This is the wall round the floor of an indoor rover, and it also holds the camera and the switches. We need one a year. Datum: middle of the frame at floor level, x left, y rear, in mm. It is glued to a 198 square base, with 2 mm dowels standing 3 high at (95.5, 60) and (-95.5, -60).

The camera, 108 x 24.5 x 12.5, stands on the base at the front, looks forward and goes in from above. Its back is at y -83.7, with two M3 threads at x ±25, 12.25 up. A lens ring reaches x = 50, and a plug 23.5 long leaves its right end. In the rear wall, 11 up, sit two snap-in rockers (body 19 x 12.7) at x 47.5 and 71.5 and two fuse holders (15 x 9) at x 1 and 25, all made for a 2 mm panel. The rocker at 71.5 may be jabbed inward with 100 N.

A frame 196 mm square, 22 high and 5 thick gives a wide glue face and room for the switches. I print it upright in PETG on that face, with supports in the switch openings.

The front wall is cut open over 101 mm, which clears the lens ring by 0.5 mm. What remains at the camera's ends is a 1.6 mm lip that keeps it from falling forward. A 2 mm wall behind takes the two screws, and low ends tie it to the frame. The pocket is 108.6 x 12.7 mm, so the camera drops in with little play. To the right, the front wall stays thin to make room for the plug.

At each switch the 5 mm wall is relieved from behind to 2 mm for the catches. That leaves a thin lip on two sides of the body. If these two alone took a 100 N jab, they would shear over 2 x 13.3 mm x 2 mm, at 1.9 MPa. The glue line below is more heavily loaded, since the push acts 11 mm above it, and needs a test.

CAD program (build123d, mm):

```python
"""Wall frame."""

from build123d import *

M3_CLEAR = 3.4
LEAD_IN = 0.4
TYRE_D = 90
AXLE_Z = TYRE_D / 2
TRAY, WALL, WALL_H, CORNER_R = 196, 5, 22, 5
BASE_T = 5
UNDER = AXLE_Z + 18
FLOOR = UNDER + BASE_T
DOWEL_D, DOWEL_L, DOWEL_PLAY = 2, 6, 0.2  # they locate the frame while its glue sets
DOWELS = [(side * (TRAY - WALL) / 2, side * 60) for side in (-1, 1)]
CAM_H = 24.5
CAM_SCREW_PITCH = 50  # two M3 threads in the camera's back
OPENING, LIP_T, POCKET_L, POCKET_T, BACK_T, BACK_H = 101, 1.6, 108.6, 12.7, 2, 23
POCKET_END_H = 5
CAM_BACK_Y = -TRAY / 2 + LIP_T + POCKET_T
SWITCH_Z, FUSE_X, MAIN_X, STOP_X = FLOOR + WALL_H / 2, (1, 25), 47.5, 71.5
ROCKER_BODY, HOLDER_BODY, PANEL_T, CATCH_ROOM = (19, 12.7), (15, 9), 2, 0.8  # the wall is thinned for their catches
MIN_Z = (Align.CENTER, Align.CENTER, Align.MIN)


def facing(origin, outward, across):
    return Plane(origin, x_dir=across, z_dir=outward).location


def block(x0, x1, y0, y1, z0, z1, mode=Mode.ADD):
    """A box between two corners, in the part that is being built."""
    with Locations((x0, y0, z0)):
        Box(x1 - x0, y1 - y0, z1 - z0, align=Align.MIN, mode=mode)


def round_bar(d, z0, z1, at=((0, 0),), mode=Mode.ADD):
    """Upright cylinders from z0 to z1, in the part that is being built."""
    with Locations(*[(x, y, z0) for x, y in at]):
        Cylinder(d / 2, z1 - z0, align=MIN_Z, mode=mode)


def switch_hole(body, depth):
    """Room for a snap-in switch in a panel whose face is z = 0, widened behind for its catches."""
    w, h = body[0] / 2 + 0.15, body[1] / 2 + 0.3
    with BuildPart() as room:
        block(-w, w, -h, h, -depth, 0)
        block(-w - CATCH_ROOM, w + CATCH_ROOM, -h, h, -depth, -PANEL_T)
    return room.part


MAIN_SWITCH, STOP_SWITCH, *FUSE_HOLDERS = (facing((x, TRAY / 2, SWITCH_Z), (0, 1, 0), (1, 0, 0)) for x in (MAIN_X, STOP_X, *FUSE_X))

inner, lip, end = TRAY / 2 - WALL, -TRAY / 2 + LIP_T, POCKET_L / 2
rocker_hole, holder_hole = switch_hole(ROCKER_BODY, WALL), switch_hole(HOLDER_BODY, WALL)
with BuildPart() as frame:
    with BuildSketch():
        RectangleRounded(TRAY, TRAY, CORNER_R)
        Rectangle(2 * inner, 2 * inner, mode=Mode.SUBTRACT)
    extrude(amount=WALL_H)
    # The front wall is thinned for the camera and its plug, and open before the lenses
    block(-inner, end, lip, -inner, 0, WALL_H, Mode.SUBTRACT)
    block(-OPENING / 2, OPENING / 2, -TRAY / 2, lip, 0, WALL_H, Mode.SUBTRACT)
    block(-end, end, CAM_BACK_Y, CAM_BACK_Y + BACK_T, 0, BACK_H)
    chamfer(frame.edges().filter_by(Plane.XY).filter_by_position(Axis.Z, WALL_H, BACK_H), LEAD_IN)
    # Low ends tie the pocket's back wall to the frame
    block(-end - BACK_T, -end, lip, CAM_BACK_Y + BACK_T, 0, POCKET_END_H)
    block(end, end + BACK_T, -inner, CAM_BACK_Y + BACK_T, 0, POCKET_END_H)
    with BuildSketch(Plane.XZ.offset(-CAM_BACK_Y)):
        with Locations((0, CAM_H / 2)), GridLocations(CAM_SCREW_PITCH, 0, 2, 1):
            Circle(M3_CLEAR / 2)
    extrude(amount=-BACK_T, mode=Mode.SUBTRACT)
    round_bar(DOWEL_D + DOWEL_PLAY, 0, DOWEL_L / 2 + 0.6, DOWELS, Mode.SUBTRACT)
    for hole, places in ((rocker_hole, [MAIN_SWITCH, STOP_SWITCH]), (holder_hole, FUSE_HOLDERS)):
        with Locations(*[Pos(0, 0, -FLOOR) * place for place in places]):
            add(hole, mode=Mode.SUBTRACT)

result = frame.part
```
